- Leads oil from a strainer low in a tank up to a pump's inlet, at 2.9 L/min. Air must not get in.
- Datum: the centre of the inlet on the pump's rear face.
- Pump: thread M16 x 1.5, usable to 13.5 deep, in a recess 21.2 in diameter and 1.5 deep that holds an O-ring 16 x 2.
- Strainer: hangs upright, 40 in diameter and 20 high, its axis 37.8 behind the pump's face and its top 44 below the datum. Internal thread M16 x 1.5, 12 deep.
- Everything must stay inside a 120 mm circle, seen along the pump's axis. Its centre is 14 below the datum and 11 to one side.
- Mineral oil up to about 70 °C, slight suction only.
- Annual quantity 2,000.

A bent steel tube would need two threaded ends and a brazed collar. One moulded elbow in glass-filled PA6 has all of it from the tool, and stands warm oil.

Both legs are 16 mm outside, with 11 mm screwed into pump and strainer. The bores start at 10.4 and 9.6 and narrow toward the corner by 0.75° a side, so two straight cores can pull out. At the tightest place, about 8.2 mm, the oil moves at 48.7 / 52 = 0.94 m/s, slow enough for suction.

A 25 mm collar, 2.5 thick, seats on the pump's face and squeezes the O-ring by a quarter, so the thread doesn't have to keep air out. The thread's start is timed so that the leg stands 30° past straight down when the collar seats. That works only if the pump's thread starts at a set angle too, the same in every pump, so the pump's drawing must ask for it. The fitter then turns the leg back until it hangs straight, by 60° at most, and thread sealant holds it there. The collar's seat alone can't set the angle: a lean of 4° to the wrong side takes the strainer's lower edge out of the circle, and that is only 4 / 360 x 1.5 = 0.017 mm of thread. Turned back by 60°, the collar lifts 0.25 mm and still squeezes the O-ring by an eighth.

The model, in FreeCAD:

```python
"""Suction pipe. The origin is where the legs' axes meet, 37.8 behind the brief's datum; z points away from the pump, y up."""

import math
import FreeCAD as App
import Part
from FreeCAD import Vector

M16F = (16, 1.5, 14.5)  # d, pitch, core
SPIGOT_H = 14
CENTRES = 22
GEAR_W = 10.1
PUMP_X = -CENTRES / 2
COVER_T, BUSH_BLOCK_L, END_FLOAT = 20, 16, 0.1
BODY_L = 2 * BUSH_BLOCK_L + GEAR_W + END_FLOAT
BODY_Z = SPIGOT_H + COVER_T
PUMP_END = BODY_Z + BODY_L + COVER_T
INLET = (PUMP_X, 14)
PIPE_THREAD, PIPE_DRAFT, PIPE_COLLAR_T = 11, 0.75, 2.5
STRAINER_Z = 134
STRAINER_TOP = -30
# thread, bore, screwed, collar, run, drop
SUCTION = (M16F, 10.4, PIPE_THREAD, 25, STRAINER_Z - PUMP_END + PIPE_THREAD, INLET[1] - STRAINER_TOP + PIPE_THREAD)


def below(shape):
    """The shape turned so that its z axis runs along -y."""
    return shape.rotated(Vector(0, 0, 0), Vector(1, 0, 0), 90)


def turned(*profile):
    """The solid that a closed list of (diameter, z) gives about the z axis."""
    points = [Vector(d / 2, 0, z) for d, z in profile]
    face = Part.Face(Part.makePolygon(points + points[:1]))
    return face.revolve(Vector(0, 0, 0), Vector(0, 0, 1), 360)


def elbow_cores(bore, run, drop):
    """The two bores, each narrowing toward the corner at the origin; the pump leg's runs past it."""
    narrow, past, second = 2 * math.tan(math.radians(PIPE_DRAFT)), bore / 2, bore - 0.8
    run_core = Part.makeCone(bore / 2, (bore - narrow * (run + past)) / 2, run + past, Vector(0, 0, -run))
    drop_core = Part.makeCone((second - narrow * drop) / 2, second / 2, drop)
    return [run_core, below(drop_core)]


thread, bore, screwed, collar, run, drop = SUCTION

d, seat = thread[0], screwed - run
draft = (collar - d) / 4 * math.tan(math.radians(2 * PIPE_DRAFT))
pipe = turned(
    (0, -run),
    (d, -run),
    (d, seat - draft),
    (collar, seat + draft),
    (collar, seat + PIPE_COLLAR_T),
    (d, seat + PIPE_COLLAR_T + 1),
    (d, d / 2 + 0.5),
    (0, d / 2 + 0.5),
)
pipe = pipe.fuse(below(Part.makeCylinder(d / 2, drop))).removeSplitter()
for core in elbow_cores(bore, run, drop):
    pipe = pipe.cut(core)

result = pipe.removeSplitter()
Part.show(result)
```
